- In a winch's load brake, this wheel stands still while the load hangs and turns with the crank while it rises.
- It is squeezed between two friction discs, 50 mm outside and 20.3 mm inside, with up to 5.8 kN.
- It turns on a 20 mm shaft through a bronze bush, 24 mm outside and 4.6 mm long, which is pressed into it. The bush must not touch the discs.
- One pawl, 5 mm thick, stops it. The pawl's pin is 42.1 mm from the wheel's axis, and its nose is 30.5 mm from the pin.
- A cover surrounds it at 30 mm radius.
- Torque at proof load: 54 N m.
- After letting go, the crank may fall back 30° at most.
- Dry, with brake heat and some damp; 6,000 a year.

Eighteen teeth let the crank fall back 20° at worst. Their tips are at 29 mm, 1 mm inside the cover. The roots are at 25.5 mm, just outside the discs, so the discs bear on a full ring.

The holding faces are radial and 3.5 mm high, so the pawl is pushed almost straight at its pin. Corners of 0.8 mm suit the blanking tool and leave about 1.5 mm of flat contact. The pawl pushes with 54 N m / 27.4 mm = 2.0 kN, which on at most 1.5 x 4.8 mm is at least 270 MPa. That calls for a hard steel, and the damp for a stainless one: 420 at 46 HRC.

The wheel is fine blanked, hardened, and ground on both faces and in the bore. Its 4.8 mm thickness is 0.2 mm more than the bush's length, so the discs press on the wheel alone.

CAD program (FreeCAD, mm):

```python
"""Ratchet wheel."""

from math import cos, radians, sin

import FreeCAD as App
import Part
from FreeCAD import Vector


def polar(r, angle):
    return Vector(r * cos(radians(angle)), r * sin(radians(angle)), 0)


PLATE_T = 4.8
RATCHET_R, ROOT_R, RATCHET_TEETH, TOOTH_LAND, TOOTH_R = 29, 25.5, 18, 3, 0.8
RATCHET_BORE = 24

angles = [k * 360 / RATCHET_TEETH for k in range(RATCHET_TEETH)]
teeth = [p for a in angles for p in (polar(ROOT_R, a), polar(RATCHET_R, a), polar(RATCHET_R, a + TOOTH_LAND))]

outline = Part.makePolygon(teeth + [teeth[0]])
wheel = Part.Face(outline).extrude(Vector(0, 0, PLATE_T))
upright_edges = [e for e in wheel.Edges if e.BoundBox.ZLength > PLATE_T / 2]
wheel = wheel.makeFillet(TOOTH_R, upright_edges)
wheel = wheel.cut(Part.makeCylinder(RATCHET_BORE / 2, PLATE_T + 2, Vector(0, 0, -1)))

result = wheel
Part.show(result)
```
